- Seals the lid of an electrical control box against grinding dust. A fan keeps a slight pressure inside.
- Datum: the lid's centre. The box's sealing face is a flat painted steel frame, 176 x 250 mm outside with 3 mm corners and an opening of 144 x 218 mm.
- The lid is 1.5 mm steel sheet. When tight, it stands 2 mm off the frame.
- Eight M4 screws pass through the joint: at the corners, x = ±80 and y = ±117, and midway along each side.
- The lid comes off for service, and the seal must stay in place on the frame.
- Shop air, up to about 40 °C in the box. 300 a year.

The lid is thin sheet held at points 80 to 117 mm apart, so it can't press a hard seal evenly. Soft closed-cell foam needs little force and doesn't let dust through its pores.

It is 3 mm thick and closes to 2 mm. That third of squeeze takes up waviness in lid and frame between the screws.

The ring covers the frame's whole 16 mm width. Eight 4.5 mm holes let the screws through and leave 5.75 mm of foam on each side, so the seal is unbroken inside the screws as well as outside.

A self-adhesive back holds it to the frame when the lid is off. It is cut from sheet in one stroke of a steel-rule die, holes included; that tool is cheap enough for 300 a year, and the ring has no joints to leak.

The model, in CadQuery:

```python
"""Lid gasket."""

import cadquery as cq

CLEARANCE = {3: 3.4, 4: 4.5, 5: 5.5, 6: 6.6, 8: 9, 10: 11}  # ISO 273 holes for screws
BOX_W = 176
BOX_H = 250
FRAME_W = 16
LID_R = 3
GASKET_T = 3
LID_SCREWS = [(i * (BOX_W - FRAME_W) / 2, j * (BOX_H - FRAME_W) / 2) for i in (-1, 0, 1) for j in (-1, 0, 1) if i or j]
thickness = GASKET_T
hole_d = CLEARANCE[4]

opening = (
    cq.Workplane("XY")
    .rect(BOX_W - 2 * FRAME_W, BOX_H - 2 * FRAME_W)
    .extrude(thickness)
    .edges("|Z")
    .fillet(LID_R)
)

result = (
    cq.Workplane("XY")
    .rect(BOX_W, BOX_H)
    .extrude(thickness)
    .edges("|Z")
    .fillet(LID_R)
    .cut(opening)
    .cut(cq.Workplane("XY").pushPoints(LID_SCREWS).circle(hole_d / 2).extrude(thickness))
)
```
